This is the left half of a tube that catches a bedridden man's urine and leads it down into a worn cup. x runs from the cup's rear, z from its underside.

- Right half: joined for good on the middle plane, with a 1 mm tongue along the wetted walls.
- Base: an open box, 53.4 long from x = 137.6 and 45.2 wide inside, rim at z = 145. The tube is glued into it and drains there.
- Cup's housing: rises behind the base to z = 158, its front face at x = 135.
- Sliding hood: an arch of 28.9 inner radius about z = 183, its lower edges at that height. It starts at x = 232 and slides 18 back. Its strap runs back with its underside at z = 215.9, on a sponge pad squeezed to 1.9.
- Hood's button: stem 12 x 7, glued in at x = 203.

The wearer lies on his back; skin touches the front end. A wash jet, 12 x 9, is glued under the roof at x = 226. 500 a year.

Urine must run back by itself, so the tube's floor falls 1.6 degrees from the mouth to a box-shaped rear, which opens downward. A neck under the box plugs 8 mm into the base.

Tube, box and neck form one bent hollow that no core could leave. Split on the middle plane, each half opens sideways, and I mould this one in ABS with 2 mm walls. A 1 mm step along its inner edge takes the other half's tongue for welding.

The tube is 57 mm across, which gives the hood 0.4 mm all round. Its lower half runs on to x = 276 as a scoop, 20 mm beyond the roof, with its corners rounded in side view. Its 2 mm wall ends in a round bead, 2.6 mm thick, that covers both edges of the rim: left sharp, about 60 degrees at the floor's lip, they would hurt the skin that lies on them. A rail beside the tube, just under z = 183, guides the hood's edges when it slides back. It is 1.2 mm thick, as a bar of 3.7 mm on a 2 mm wall would leave sink marks. It stops short of the box's rear, where its draft would thicken it to 1.8 mm. I ask the right half's designer for the same bead and the same rail.

On top a flat spine ends at z = 214, the height that the sponge pad needs. Its slot has 0.05 mm a side for the button's stem.

The model, in CadQuery:

```python
"""Left tube."""

import math
import cadquery as cq

SIDE = "XZ"  # sketches in x and z; heights run toward -y
END = "YZ"  # sketches in y and z; heights run toward +x


def tan(degrees):
    return math.tan(math.radians(degrees))


def outline(corners, grow=0.0, on="XY", height=0.0):
    """A closed outline through corners (x, y) or (x, y, radius), moved outward by grow."""
    points = [cq.Vector(c[0], c[1]) for c in corners]
    hand = math.copysign(1, sum(a.x * b.y - b.x * a.y for a, b in zip(points, points[1:] + points[:1])))
    bends = []
    for k, point in enumerate(points):
        before = (point - points[k - 1]).normalized()
        after = (points[(k + 1) % len(points)] - point).normalized()
        turn = math.atan2(before.cross(after).z, before.dot(after))
        out = cq.Vector(before.y + after.y, -before.x - after.x).normalized() * hand
        point = point + out * (grow / math.cos(turn / 2))
        convex = math.copysign(1, turn * hand)
        radius = max(corners[k][2] + grow * convex, 0.3) if len(corners[k]) > 2 and corners[k][2] else 0
        leg = radius * math.tan(abs(turn) / 2)
        middle = point - out * (convex * radius * (1 / math.cos(turn / 2) - 1))
        bends.append((point - before * leg, middle, point + after * leg))
    wire = cq.Workplane(on).workplane(offset=height).moveTo(bends[0][0].x, bends[0][0].y)
    for (start, middle, end), following in zip(bends, bends[1:] + bends[:1]):
        if (end - start).Length > 1e-6:
            wire = wire.threePointArc((middle.x, middle.y), (end.x, end.y))
        if (following[0] - end).Length > 1e-6:
            wire = wire.lineTo(following[0].x, following[0].y)
    return wire.close()


def rect(x0, x1, y0, y1, radius=0):
    return [(x0, y0, radius), (x1, y0, radius), (x1, y1, radius), (x0, y1, radius)]


def centred(x, y, length, width, radius=0):
    return rect(x - length / 2, x + length / 2, y - width / 2, y + width / 2, radius)


def prism(corners, h0, h1, draft=0.0, grow=0.0, on="XY"):
    """An outline extruded from height h0 to h1 over a plane; it narrows toward h1 by the draft."""
    first = outline(corners, grow, on, h0)
    if not draft:
        return first.extrude(h1 - h0)
    last = outline(corners, grow - abs(h1 - h0) * tan(draft), on, h1)
    return cq.Workplane(obj=cq.Solid.makeLoft([first.val(), last.val()], True))


DRAFT, FINE_DRAFT = 1, 0.6
CUP_WALL = 2
CUP_FACE = [(194, 200), (194, 64.6, 90), (244, 18.5, 85), (340, 7.4)]  # side view of the cup's front; only its first x is used here
BAND_WIDTH = 14
WELD_STEP = 1  # width and depth of the step in which the two halves are welded
RECEIVER_X, RECEIVER_TOP = 135, 145


def whole(half):
    return half + [(-c[0], *c[1:]) for c in reversed(half[1:-1])]


def right_side():
    return prism(rect(-100, 400, -50, 300), 0, 100, on=SIDE)


def weld_rebate(rooms):
    """The wetted rooms, which are given wider by the step, as deep as the step."""
    face = rooms.intersect(right_side()).faces(">Y").val()
    return cq.Workplane(obj=cq.Solid.extrudeLinear(face, cq.Vector(0, -WELD_STEP, 0)))


TUBE_Z, TUBE_R, TUBE_X = 183, 28.5, (212, 256, 276)  # root, end of the roof, mouth
TUBE_FALL = 1.6  # degrees by which its floor drains toward the box
BEAD_R, LIP_R, CORNER_R = 1.3, 22, 4  # the bead along the scoop's edge, and the bends of that edge in side view
BOX_X, BOX_HALF, BOX_TOP, SPINE_HALF, SPINE_TOP = (RECEIVER_X + 0.4, 197), 25.5, 207, 11, 214
HOOD_X = (232, 276, 296)
BUTTON_X = 203
BUTTON_STEM = (12, 7)
TUBE_SEAM = CUP_FACE[0][0] - BAND_WIDTH  # middle of a shallow groove down the box's side, in line with an edge on the cup's housing


def tube_section(x, narrower, inset):
    r = TUBE_R - narrower
    floor = TUBE_Z - TUBE_R - (TUBE_X[2] + 6 - x) * tan(TUBE_FALL)
    return outline(rect(-r, r, floor, TUBE_Z + r, r - 0.2), -inset, END, x).val()


def tube_body(inset=0.0):
    box = whole([(0, RECEIVER_TOP - 20), (BOX_HALF, RECEIVER_TOP - 20), (BOX_HALF, BOX_TOP - 0.4, 12), (0, BOX_TOP)])
    plan = [
        (BOX_X[0], 0),
        (BOX_X[0] + 0.5, -BOX_HALF - 0.3, 4),
        (BOX_X[1] - 0.5, -BOX_HALF - 0.3, 9),
        (BOX_X[1], 0),
        (BOX_X[1] - 0.5, BOX_HALF + 0.3, 9),
        (BOX_X[0] + 0.5, BOX_HALF + 0.3, 4),
    ]
    rows = [(180, 6), (186, 6), (TUBE_X[0] - 8, 1.1), (TUBE_X[0], 0), (TUBE_X[2] + 5, 0)]
    spine = [(BOX_X[0] + 2, BOX_TOP - 10), (BOX_X[0] + 2, SPINE_TOP, 7), (TUBE_X[1] - 2, SPINE_TOP, 3), (TUBE_X[1] - 2, BOX_TOP - 10)]
    return (
        prism(box, 100, 220, 0, -inset, END)
        .intersect(prism(plan, 100, 230, 0, -inset))
        .union(cq.Workplane(obj=cq.Solid.makeLoft([tube_section(*row, inset) for row in rows], True)))
        .union(prism(spine, 0, SPINE_HALF - inset, DRAFT, -inset, SIDE).mirror("XZ", union=True))
    )


def tube_mouth():
    """The side view that the tube is trimmed to: an open foot, and a scoop that runs on past the roof and ends in the middle of its bead."""
    x, z = TUBE_X[2] - BEAD_R, TUBE_Z - 1 - BEAD_R
    return [(125, RECEIVER_TOP), (x, RECEIVER_TOP, LIP_R), (x, z, CORNER_R), (TUBE_X[1], z, 2), (TUBE_X[1], 230), (125, 230)]


def scoop_bead():
    """A round bead along the scoop's edge, from the middle plane to the wall under the roof. The wall's own edges lie inside it."""
    x, z, r = TUBE_X[2] - BEAD_R, TUBE_Z - 1 - BEAD_R, TUBE_R - CUP_WALL / 2
    middle = TUBE_Z - 10.7 * tan(TUBE_FALL)  # height of the tube's axis at the floor's lip
    points = []
    for angle in range(-8, 73, 8):  # from the floor up the side
        height = middle - r * math.cos(math.radians(angle))
        points.append((x - LIP_R + math.sqrt(LIP_R**2 - max(RECEIVER_TOP + LIP_R - height, 0) ** 2), -r * math.sin(math.radians(angle)), height))
    corner = [(x - CORNER_R + CORNER_R * math.cos(math.radians(a)), z - CORNER_R + CORNER_R * math.sin(math.radians(a))) for a in range(0, 91, 15)]
    top = [(TUBE_X[1] + ahead, z) for ahead in (12, 6, 0, -6)]
    points += [(along, -math.sqrt(r**2 - (middle - height) ** 2), height) for along, height in corner + top]
    path = cq.Edge.makeSpline([cq.Vector(*p) for p in points])
    start = cq.Plane(origin=path.startPoint(), normal=path.tangentAt(0))
    return cq.Workplane(start).circle(BEAD_R).sweep(path, transition="transformed").intersect(right_side())


def tube_rebate():
    return weld_rebate(tube_body(CUP_WALL - WELD_STEP).intersect(prism(rect(100, 300, RECEIVER_TOP + 1, 240), -40, 40, on=SIDE)))


rail = [(BOX_X[0] - 1.6, 0), (BOX_X[0] - 1.2, -BOX_HALF - 2, 4), (200, -BOX_HALF - 2, 20), (212, -TUBE_R - 2.2, 20), (HOOD_X[0], -TUBE_R - 2.2), (HOOD_X[0] + 0.5, 0)]
neck = (RECEIVER_X + 3, 190.5)
body = tube_body()
groove = body.cut(tube_body(0.4)).intersect(prism(centred(TUBE_SEAM, 180, 1, 80), SPINE_HALF + 1, 35, -DRAFT, on=SIDE))

half = (
    body.cut(groove)
    .union(
        prism(rail, TUBE_Z - 5, TUBE_Z).intersect(
            prism(rect(BOX_X[0] + 5, 240, TUBE_Z - 2.1, TUBE_Z - 0.3), 0, 32, FINE_DRAFT, on=SIDE)
        )
    )  # 1.2 thick where it leaves the wall
    .intersect(prism(tube_mouth(), 0, 35, FINE_DRAFT, on=SIDE))
    .cut(tube_body(CUP_WALL).intersect(prism(rect(100, 300, RECEIVER_TOP + 2, 240), -1, 35, 0.5, on=SIDE)))
    .union(prism(rect(*neck, RECEIVER_TOP - 8, RECEIVER_TOP + 1, 0.5), 0, 22.45, FINE_DRAFT, on=SIDE))  # plugs into the base
    .cut(prism(rect(neck[0] + 2, neck[1] - 2, RECEIVER_TOP - 10, RECEIVER_TOP + 4), -1, 20.4, FINE_DRAFT, on=SIDE))
    .cut(prism(centred(BUTTON_X, 0, *BUTTON_STEM, 1), SPINE_TOP - 3, SPINE_TOP + 1, grow=0.05))
    .union(scoop_bead())  # for the skin
    .cut(tube_rebate())
)

result = half.mirror("XZ")
```
